This pinion drives the output gear of a micro servo and carries the most torque of any pinion in it: 119 N mm at stall, in both directions. Measure heights from the thrust pad beneath it.

- It turns on a fixed, hardened Ø1.2 pin.
- Output gear: 29 teeth, module 0.3, 20°, shifted −0.6, at 5.52 mm, from 0.1 to 2.8; it can rise 0.15 mm. Ratio 29 : 8.
- Its own wheel lies above, from 3.05 to 4.35. The wheel is hard, with a Ø2.46 bore that may be up to 0.04 mm larger, and must not slip.
- A stop pad is at 4.5.
- The finest hob is module 0.3.
- Grease is applied once, at assembly. We need 20,000 a year.

At 119 N mm the teeth push with about 119 / 1.2 = 99 N, so the pinion is 16MnCr5, hobbed, case-hardened and blackened. The teeth aren't ground: their gaps are only about 0.3 mm wide at the base circle, and grinding would take off much of so thin a case. It has eight teeth, shifted outward by half a module to thicken their roots. They are 3.0 mm long, a little more than the output gear's face, because both gears float.

The total length is 4.3 mm. The last 1.3 mm is a stub as long as the wheel is thick, cut down to Ø2.52. The tooth gaps run through it and leave ribs, which stay soft. They yield in the hard bore, where the press is 0.06 mm at nominal size and still 0.02 mm in the largest bore.

For the Ø1.2 pin the bore is Ø1.22, which leaves about 0.35 mm under the tooth gaps. Pressing the wheel on closes this bore at the stub, so it is reamed to size afterwards.

CAD program (CadQuery, mm):

```python
"""Fourth pinion, drawn upside down: z = 0 is the stub's free end, 4.35 mm above the thrust pad, and +Z points down to the pad."""

import math
import cadquery as cq

MODULE, PRESSURE_ANGLE = 0.3, 20


class Teeth:
    """Involute spur teeth. Shift and topping are in modules; topping keeps a land on a small pinion's tips."""

    def __init__(self, count, shift, topping=0, backlash=0.01):
        self.count = count
        self.shift = shift
        self.topping = topping
        self.backlash = backlash  # taken off each tooth

    @property
    def pitch_r(self):
        return MODULE * self.count / 2

    @property
    def tip_r(self):
        return self.pitch_r + MODULE * (1 + self.shift - self.topping)

    @property
    def root_r(self):
        return self.pitch_r + MODULE * (self.shift - 1.25)


PINION = Teeth(8, 0.5, 0.15)


def involute(angle):
    return math.tan(angle) - angle


LONG_PIN_D = 1.2
BORE_PLAY = 0.02  # of each gear on its pin; the hardened wheels close the bore at the stub, so theirs is sized last, after pressing
PRESS = 0.02
STUB_D = 2.5
FOURTH_FACE, FOURTH_PINION_L = 1.3, 4.3
EDGE_BREAK = 0.1


def tooth_outline(teeth):
    """The outline of a gear, with a tooth on +X."""
    angle = math.radians(PRESSURE_ANGLE)
    base_r = teeth.pitch_r * math.cos(angle)
    thickness = MODULE * (math.pi / 2 + 2 * teeth.shift * math.tan(angle)) - teeth.backlash

    def half(r):
        return thickness / (2 * teeth.pitch_r) + involute(angle) - involute(math.acos(min(base_r / r, 1)))

    def at(r, turn):
        return r * math.cos(turn), r * math.sin(turn)

    step, foot = 2 * math.pi / teeth.count, half(base_r)
    radii = [base_r + (teeth.tip_r - base_r) * share for share in (0, 0.1, 0.3, 0.6, 1)]
    outline = cq.Workplane("XY").moveTo(*at(base_r, -foot))
    for middle in (k * step for k in range(teeth.count)):
        outline = (
            outline
            .spline([at(r, middle - half(r)) for r in radii[1:]], includeCurrent=True)
            .threePointArc(at(teeth.tip_r, middle), at(teeth.tip_r, middle + half(teeth.tip_r)))
            .spline([at(r, middle + half(r)) for r in radii[-2::-1]], includeCurrent=True)
        )
        # The rounded root, from this tooth's base circle to the next one's
        heel = teeth.root_r - (base_r - teeth.root_r) / 3
        outline = outline.bezier(
            [at(heel, middle + foot), at(heel, middle + step - foot), at(base_r, middle + step - foot)],
            includeCurrent=True,
        )
    return outline.close()


length = FOURTH_PINION_L
stub_l = FOURTH_FACE
pin_d = LONG_PIN_D

stub_r = (STUB_D + PRESS) / 2
turning = (
    cq.Workplane("XZ")
    .polyline([
        (stub_r - EDGE_BREAK, 0),
        (PINION.tip_r + 1, 0),
        (PINION.tip_r + 1, stub_l),
        (stub_r, stub_l),
        (stub_r, EDGE_BREAK),
    ])
    .close()
    .revolve(360, (0, 0, 0), (0, 1, 0))
)
gear = (
    tooth_outline(PINION)
    .extrude(length)
    .cut(turning)
    .faces("<Z")
    .workplane(origin=(0, 0, 0))
    .hole(pin_d + BORE_PLAY)
)

result = gear
```
